A servo motor's housing holds the stator between end covers 95 mm apart. Measured from its front end, the steel stator, 75.09 mm in diameter, lies from 22 to 82 mm, and a 3 mm pin at the top, 67 mm back, clocks it and ends 36 mm from the axis. The covers enter with O-ringed registers 3.5 mm long, 73.96 mm across in front and 74.96 mm behind, each drawn on by four M4 screws that reach up to 9.3 mm in, at (22, 35.5) mm, seen from the shaft end, and its quarter turns. M6 screws with 10 mm heads pass outside it at 45 degrees on a 90 mm circle. It must stay within an 80 mm square, carry a 50 x 28 mm nameplate on top, shed most of 116 W, and hold 7.1 N m of stator torque at 100 °C. We need 20,000 a year.

A 75 mm bore in an 80 mm square leaves 2.5 mm at the middle of each side, too little for casting draft, so the body is extruded 6063-T6, sawn to 95 mm and bored.

Twenty-eight grooves, 2.3 mm wide, add about 40% to the outside surface. They deepen from 1 to 5.5 mm toward the corners, following the bore, so about 2 mm of wall remains. Over each screw port the groove is only 1 mm deep. The top leaves out its inner grooves, which gives the nameplate a plain band 30 mm wide. The corners are cut back to 26.5 mm from the axis, 0.3 mm clear of the M6 heads.

The bore steps from 74 to 75 mm at 22 mm, and the stator stops there. At 180 °C the bore grows 0.28 mm, so the stator slides in with 0.19 mm of play. Because heat eases the fit in service, a band 75.2 mm across and 12 mm wide holds retaining compound. The M4 threads are 11 mm deep.

The part in build123d (millimetres):

```python
"""Housing.

Its front end lies at Z = 0; Z points to the shaft end, so the housing runs toward -Z, and Y is up.
A name that ends in _AT is a place on the axis, counted from the motor's mounting face, 8 mm ahead of the front end.
"""

from build123d import *

FRAME = 80
HALF = FRAME / 2
RELIEF, RELIEF_STEP = 26.5, 3  # the corners are cut back for the heads of ISO 4762 M6 mounting screws
BODY_SCREW = (22, 35.5)
M3, M4, M6 = 3, 4, 6
TAP_DRILL = {M3: 2.5, M4: 3.3, M6: 5}
LEAD_IN = 0.5
FLANGE_T = 8
HOUSING_AT, HOUSING_L = -FLANGE_T, 95
GROOVE_W = 2.3
GROOVES = [(7.3, 1), (11.9, 2), (16.4, 3.5), (21, 5.5)]  # from the middle of a side, depth
PORT_GROOVE_DEPTH = 1  # over a screw port
RIB_R = 0.45
FRONT_BORE_D, STATOR_D = 74, 75
PORT_THREAD, PORT_DEPTH = 11, 14
BOND_D, BOND_L, BOND_RAMP = 75.2, 12, 2  # a band in the middle of the stator's seat holds the retaining compound
SHEET_T, SHEETS = 0.5, 120
STACK_L = SHEETS * SHEET_T
STACK_AT = -30
PIN_L = 4
PIN_HOLE_D = 2.98
PIN_AT = -75


def pinwheel(point):
    """A point and its three quarter turns about the axis."""
    x, y = point
    return [(x, y), (-y, x), (-x, -y), (y, -x)]


def half_section(points):
    """A closed section for revolving about Z, from (radius, z) or (radius, z, corner radius)."""
    with BuildSketch(Plane.XZ) as section:
        with BuildLine():
            Polyline(*[p[:2] for p in points], close=True)
        make_face()
        for r, z, radius in (p for p in points if len(p) == 3):
            fillet(section.vertices().sort_by_distance((r, z, 0))[0], radius)
    return section.sketch


def body_corner():
    """One relieved corner of the body, from the right side to the top."""
    return [(HALF, RELIEF), (RELIEF + RELIEF_STEP, RELIEF), (RELIEF, RELIEF + RELIEF_STEP), (RELIEF, HALF)]


def housing_corners():
    """The corners of the extruded section. The top keeps a plain band for the nameplate."""
    corners = []
    for side in range(4):
        grooves = GROOVES[2:] if side == 1 else GROOVES
        row = [(-offset, depth) for offset, depth in reversed(grooves)] + grooves
        row[0] = (row[0][0], PORT_GROOVE_DEPTH)
        for offset, depth in row:
            low, high = offset - GROOVE_W / 2, offset + GROOVE_W / 2
            corners += [pinwheel(p)[side] for p in ((HALF, low), (HALF - depth, low), (HALF - depth, high), (HALF, high))]
        corners += [pinwheel(p)[side] for p in body_corner()]
    return corners


def bond_band():
    """The band for the retaining compound, from front to rear, as (radius, z)."""
    middle, half = STACK_AT - STACK_L / 2, BOND_L / 2
    return [(STATOR_D / 2, middle + half + BOND_RAMP), (BOND_D / 2, middle + half), (BOND_D / 2, middle - half), (STATOR_D / 2, middle - half - BOND_RAMP)]


front, rear, step = FRONT_BORE_D / 2, STATOR_D / 2, STACK_AT - HOUSING_AT
band = [(r, z - HOUSING_AT) for r, z in bond_band()]
with BuildPart() as housing:
    with BuildSketch() as profile:
        Polygon(*housing_corners(), align=None)
        fillet(profile.vertices(), RIB_R)
    extrude(amount=-HOUSING_L)
    # The stator stops on the step between the two bores
    revolve(half_section([(0, 0), (front + LEAD_IN, 0), (front, -LEAD_IN), (front, step), (rear, step), *band, (rear, LEAD_IN - HOUSING_L),
                          (rear + LEAD_IN, -HOUSING_L), (0, -HOUSING_L)]), Axis.Z, mode=Mode.SUBTRACT)
    for z, way in ((0, -1), (-HOUSING_L, 1)):
        for amount, d in ((PORT_THREAD, M4), (PORT_DEPTH, TAP_DRILL[M4])):
            with BuildSketch(Plane.XY.offset(z)):
                with Locations(*pinwheel(BODY_SCREW)):
                    Circle(d / 2)
            extrude(amount=way * amount, mode=Mode.SUBTRACT)
    with Locations(Plane((0, HALF, PIN_AT - HOUSING_AT), z_dir=(0, 1, 0))):
        Hole(PIN_HOLE_D / 2, PIN_L)

result = housing.part
```
